Wanted: the rear body of a robot's head, 50 a year, painted white. Datum midway between the ears; x sideways, y back, z up, in mm.

- It is held by a metal frame, whose rear face at y 48 has M3 threads at x ±8, z 0 and at x 0, z 30.
- The face unit closes the front. The joint crosses the middle at y -52 and leans back 16 degrees. The unit has two posts at x ±76, z 0, ending at y -46, to be screwed from behind.
- A hood covers the top. It is screwed on at x ±110.5, y ±12, z 0.
- The round neck, 76 wide, has its middle at y 18 and its top at z -74 when the head is level. It stays still while the head nods 25 degrees up and 50 down about y -26, z -28.
- A camera strap rises through the roof at x 22 to 25, y -31 to -3. Its screws at y -24 and -10, z 31 are reached from the side.
- It carries only the face and hood.

A closed, rounded shell with inside bosses would need a mould with slides, which 50 a year don't repay. So it is sintered in PA12 with a 2.5 mm wall, then filled and painted.

Three screw wells run from the frame's rear face out through the back. Two 10 mm posts do the same for the face unit, so all these screws go in from behind and none shows in front. Held only at the back wall, each post would stand 116 mm free, and 10 N up or down at their front ends would move the face by nearly 4 mm. So a web 4 mm thick and 20 mm high, 1 mm behind the front end, ties each post to the side wall 30 mm away. Under its half of that load the web itself bends by only 5 x 30³ / (3 x 1700 x 2670) = 0.01 mm. Each ear side has two pads, each with a pilot hole for one of the hood's screws.

An arch 80 mm wide, open below and up to z -40, passes the neck as the head nods. The roof has a slot with 1 mm round the camera strap and a 16 mm hole for its cable. Two side holes let a key reach the strap's screws; the hood hides them.

CAD program (FreeCAD, mm):

```python
"""Head shell."""

import math
import FreeCAD as App
import Part
from FreeCAD import Vector


def polar(r, angle):
    return r * math.cos(math.radians(angle)), r * math.sin(math.radians(angle))


def both(points, axis=0):
    """The points and their mirror images."""
    return [tuple(-v if i == axis and flip else v for i, v in enumerate(p)) for p in points for flip in (False, True)]


WALL = 2.5  # printed covers
NECK_D = 76
HEAD = [(-118, -107, 107, -73, 60, (3, 2.3)), (-58, -107, 107, -73, 60, (3, 2.3)), (-30, -110, 110, -75, 60, (3, 2.3)), (10, -109, 109, -73, 60, (3, 2.3)), (38, -102, 102, -68, 56, (2.8, 2.3)), (92, -100, 100, -66, 54, (2.7, 2.3))]  # y, x0, x1, z0, z1, fullness
VISOR_Y, VISOR_TILT = -52, 16
THREADS = {2: (0.4, 2.4, 3.8, 4.4, 1.5), 2.5: (0.45, 2.9, 4.5, 5, 2), 3: (0.5, 3.4, 5.5, 6, 2.5), 4: (0.7, 4.5, 7, 7.6, 3), 5: (0.8, 5.5, 8.5, 9.4, 4), 6: (1, 6.6, 10, 11, 5), 8: (1.25, 9, 13, 14, 6)}
PILOT_D = 2.3
POST_D, POST_GRIP, WELL_FLOOR = 10, 5, 2  # screw posts and wells in covers
POST_HOLE = 3.4
POST_WELL = 6.6
SERVO_L = 38
HEAD_FRAME_T, HEAD_FRAME_Y, HEAD_WELLS = 3, 48, [(-8, 0), (8, 0), (0, 30)]
MASK_POSTS = both([(76, 0)])
MASK_WEB = (4, 20)  # thickness, height
EAR_SCREWS = both([(12, 0)])
EAR_PAD = 110.5
CAMERA_LEG = (-31, -3, 22)
CAMERA_LEG_SCREWS = [(-24, 31), (-10, 31)]


def rod(d, a, b):
    a, b = Vector(*a), Vector(*b)
    return Part.makeCylinder(d / 2, (b - a).Length, a, b - a)


def block(xs, ys, zs):
    return Part.makeBox(*(abs(b - a) for a, b in (xs, ys, zs)), Vector(min(xs), min(ys), min(zs)))


def section(y, x0, x1, z0, z1, n):
    """A closed outline across y. n: 2 an ellipse, 6 nearly square; (toward z1, toward z0)."""
    x, z, count, fine = (x0 + x1) / 2, (z0 + z1) / 2, 28, []
    for k in range(721):
        c, s = polar(1, 90 + k / 2)
        power = n[s < 0]
        r = (abs(c) ** power + abs(s) ** power) ** (-1 / power)
        fine.append(Vector(x - (x1 - x) * r * c, y, z + (z1 - z) * r * s))
    run = [0.0]
    for a, b in zip(fine, fine[1:]):
        run.append(run[-1] + (b - a).Length)
    points, i = [], 0
    for k in range(count):
        s = run[-1] * k / count
        while run[i + 1] <= s:
            i += 1
        points.append(fine[i] + (fine[i + 1] - fine[i]) * ((s - run[i]) / (run[i + 1] - run[i])))
    curve = Part.BSplineCurve()
    curve.interpolate(Points=points, PeriodicFlag=True, Parameters=[float(k) for k in range(count + 1)])
    return Part.Wire([curve.toShape()])


def closing(row, depth):
    """Rows that close an end over depth with a dome."""
    y, x0, x1, z0, z1, n = row
    x, z, rows = (x0 + x1) / 2, (z0 + z1) / 2, []
    for f in (0.1, 0.2, 0.3, 0.4, 0.5, 0.6, 0.7, 0.8, 0.87, 0.93, 0.97, 0.99, 1):
        rows.append((y + depth * (1 - math.sqrt(1 - f * f)), x + (x0 - x) * f, x + (x1 - x) * f, z + (z0 - z) * f, z + (z1 - z) * f, n))
    return rows


def even(rows):
    """Rows at even steps, on curves that pass through the given ones and never overshoot them."""
    flat = [(*r[:5], *r[5]) for r in rows]
    steps = [math.hypot(b[0] - a[0], max(abs(v - u) for u, v in zip(a[1:5], b[1:5]))) for a, b in zip(flat, flat[1:])]
    rates = [[(v - u) / h for u, v in zip(a, b)] for a, b, h in zip(flat, flat[1:], steps)]
    slopes = [rates[0], *([2 * p * q / (p + q) if p * q > 0 else 0 for p, q in zip(a, b)] for a, b in zip(rates, rates[1:])), rates[-1]]
    out, count = [], max(round(sum(steps) / 15), 6)
    for i in range(count):
        s, k = i * sum(steps) / (count - 1), 0
        while k < len(steps) - 1 and s > steps[k]:
            s, k = s - steps[k], k + 1
        t, h = s / steps[k], steps[k]
        r = [(1 + 2 * t) * (1 - t) ** 2 * a + t * (1 - t) ** 2 * h * p + t * t * (3 - 2 * t) * b + t * t * (t - 1) * h * q for a, b, p, q in zip(flat[k], flat[k + 1], slopes[k], slopes[k + 1])]
        out.append((*r[:5], (r[5], r[6])))
    return out


def head_skin(wall=0):
    """A smooth solid along y through the rows of the head, domed at both ends. With wall: the room inside."""
    def slope(k, i):
        a, b = HEAD[max(k - 1, 0)], HEAD[min(k + 1, len(HEAD) - 1)]
        return (b[i] - a[i]) / (b[0] - a[0])

    rows = [(r[0], *(r[i] + wall * math.hypot(1, slope(k, i)) * (1 if i % 2 else -1) for i in range(1, 5)), r[5]) for k, r in enumerate(HEAD)]
    for way, depth in ((1, 56), (-1, 50)):
        first, *rest = rows[::way]
        first = (first[0] + way * wall, *first[1:])
        rows = (closing(first, way * (depth - wall)) + rest)[::way]
    return Part.makeLoft([section(*r) for r in even(rows)], True, False, False, 8)


def wells(y, points, d=3, length=140):
    """Screw wells from a face of the frame out through a cover: the bosses, and the holes in them."""
    hole, head = THREADS[d][1], THREADS[d][3] + 0.6
    bosses = [rod(head + 3.4, (x, y, z), (x, y + length, z)) for x, z in points]
    bores = []
    for x, z in points:
        bores.append(rod(hole, (x, y - 1, z), (x, y + WELL_FLOOR + 1, z)))
        bores.append(rod(head, (x, y + WELL_FLOOR, z), (x, y + length, z)))
    return bosses, bores


def posts(y, points, length=130):
    """Posts along y, for thread-forming screws that draw the face unit to the shell from behind; they end in the back wall."""
    bosses = [rod(POST_D, (x, y, z), (x, y + length, z)) for x, z in points]
    bores = []
    for x, z in points:
        bores.append(rod(POST_HOLE, (x, y - 1, z), (x, y + POST_GRIP + 1, z)))
        bores.append(rod(POST_WELL, (x, y + POST_GRIP, z), (x, y + length, z)))
    return bosses, bores


MASK_SEAT = VISOR_Y + 6
NECK_SLOT_Z = -40

pads = [rod(14, (s * 94, y, z), (s * EAR_PAD, y, z)) for s in (1, -1) for y, z in EAR_SCREWS]
pilots = [rod(PILOT_D, (s * 97, y, z), (s * 112, y, z)) for s in (1, -1) for y, z in EAR_SCREWS]
well_bosses, well_bores = wells(HEAD_FRAME_Y, HEAD_WELLS)
bosses, bores = posts(MASK_SEAT, MASK_POSTS, 140)
webs = [block((u, 1.5 * u), (MASK_SEAT + 1, MASK_SEAT + 1 + MASK_WEB[0]), (v - MASK_WEB[1] / 2, v + MASK_WEB[1] / 2)) for u, v in MASK_POSTS]  # tie the posts' front ends to the side walls

# an arch along y, so the wall ends blunt behind the neck
slot = block((-NECK_D / 2 - 2, NECK_D / 2 + 2), (-80, 100), (-120, NECK_SLOT_Z))
slot = slot.makeFillet(20, [e for e in slot.Edges if e.BoundBox.YLength > 179])

x = SERVO_L / 2 + HEAD_FRAME_T
leg = block((x - 1, x + HEAD_FRAME_T + 1), (CAMERA_LEG[0] - 1, CAMERA_LEG[1] + 1), (45, 70))
access = [rod(THREADS[4][3], (x, y, z), (120, y, z)) for y, z in CAMERA_LEG_SCREWS]  # under the hood
camera = rod(16, (0, -30, 40), (0, -30, 70))

# the skin, less the room inside, with bosses left standing and openings cut
room = head_skin(WALL).cut(well_bosses + bosses + webs)
shell = head_skin().cut(room)
shell = shell.cut([slot, leg, camera] + access + well_bores + bores)
shell = shell.fuse(pads).cut(pilots)

# everything in front of the tilted visor plane goes
front = block((-150, 150), (VISOR_Y - 200, VISOR_Y), (-150, 150))
front.rotate(Vector(0, VISOR_Y, 0), Vector(1, 0, 0), -VISOR_TILT)
shell = shell.cut(front).removeSplitter()

# the cover itself, without the offcuts that its openings leave
result = max(shell.Solids, key=lambda s: s.Volume)
Part.show(result)
```
